We need a nut that first clamps a shipping plug into a gas port and later serves the customer's 1/8 in twin-ferrule line. Measure from the end of the port's stub, outward positive.

The stub is stainless, threaded 5/16-20 UN (7.94 mm, pitch 1.27 mm) from 0 back to -5.6 mm, with a boss face at -7.9 mm. The plug, or the ferrule pair, is 6 mm across, and its back face stands at 4.2 mm. Through the nut passes either a 3.175 mm tube or the plug's 3.3 mm stem. The outer face must sit at 6.2 mm, because the fitting's insertion depth is taken from it.

Customers use a 7/16 in wrench, to about 3 N·m, and turn the nut 3/4 turn past finger tight on ferrules. It is used indoors, and 6,000 are needed each year.

Hexagon bar of C360 brass, 11.11 mm across flats, already fits the wrench, cuts quickly and does not gall on a stainless thread.

The stack's back face and the outer face leave 2.0 mm for the shoulder. The nut is 11.9 mm long, so its mouth lies at -5.7 mm and covers the whole thread, 4.4 pitches with the chamfered ends. It stays 2.2 mm off the boss, and 3/4 turn uses 0.95 mm of that.

The thread is tapped 7.9 mm deep in a 6.7 mm chamber of 9.9 mm, which leaves 2 mm for the tap's end and clears the 6 mm ferrules. A 3.4 mm hole passes both tube and stem. The mouth is countersunk to 8.3 mm to start the thread. The outer 3 mm is turned to a 10.6 mm round collar, and 30° bevels take the corners off the hexagon.

The part in OpenSCAD (millimetres):

```openscad
// Nut. Origin at the threaded mouth.

$fn = 96;
eps = 0.01;

THREAD_D = 7.94;
// 7/16 in wrench
NUT_AF = 11.11;
NUT_L = 11.9;
NUT_BEVEL = 30;
COLLAR_D = 10.6;
COLLAR_L = 3;
COLLAR_R = 0.4;
CHAMBER_D = 6.7;
CHAMBER_L = 9.9;
TAPPED_L = 7.9;
NUT_HOLE = 3.4;
NUT_SINK_D = 8.3;
NUT_ROUND_D = 13;  // just over the hexagon's corners
BEVEL_L = (NUT_ROUND_D - COLLAR_D) / 2 * tan(NUT_BEVEL);

shoulder = NUT_L - COLLAR_L;

module turned_blank() {
    rotate_extrude()
        polygon([
            [0, 0],
            [COLLAR_D / 2, 0],
            [NUT_ROUND_D / 2, BEVEL_L],
            [NUT_ROUND_D / 2, shoulder - BEVEL_L],
            [COLLAR_D / 2, shoulder],
            for (a = [0 : 5 : 90])
                [COLLAR_D / 2 - COLLAR_R + COLLAR_R * cos(a),
                 NUT_L - COLLAR_R + COLLAR_R * sin(a)],
            [0, NUT_L]
        ]);
}

module hexagon() {
    translate([0, 0, -eps])
        linear_extrude(NUT_L + 2 * eps)
            circle(r = NUT_AF / 2 / cos(30), $fn = 6);
}

// Bore of depth l, up from the mouth
module bore(d, l) {
    translate([0, 0, -eps])
        cylinder(d = d, h = l + eps);
}

difference() {
    intersection() {
        turned_blank();
        hexagon();
    }
    // Tube hole, ferrule chamber, thread and its countersink
    bore(NUT_HOLE, NUT_L + eps);
    bore(CHAMBER_D, CHAMBER_L);
    bore(THREAD_D, TAPPED_L);
    translate([0, 0, -eps])
        cylinder(r1 = NUT_SINK_D / 2 + eps, r2 = 0, h = NUT_SINK_D / 2 + eps);
}
```
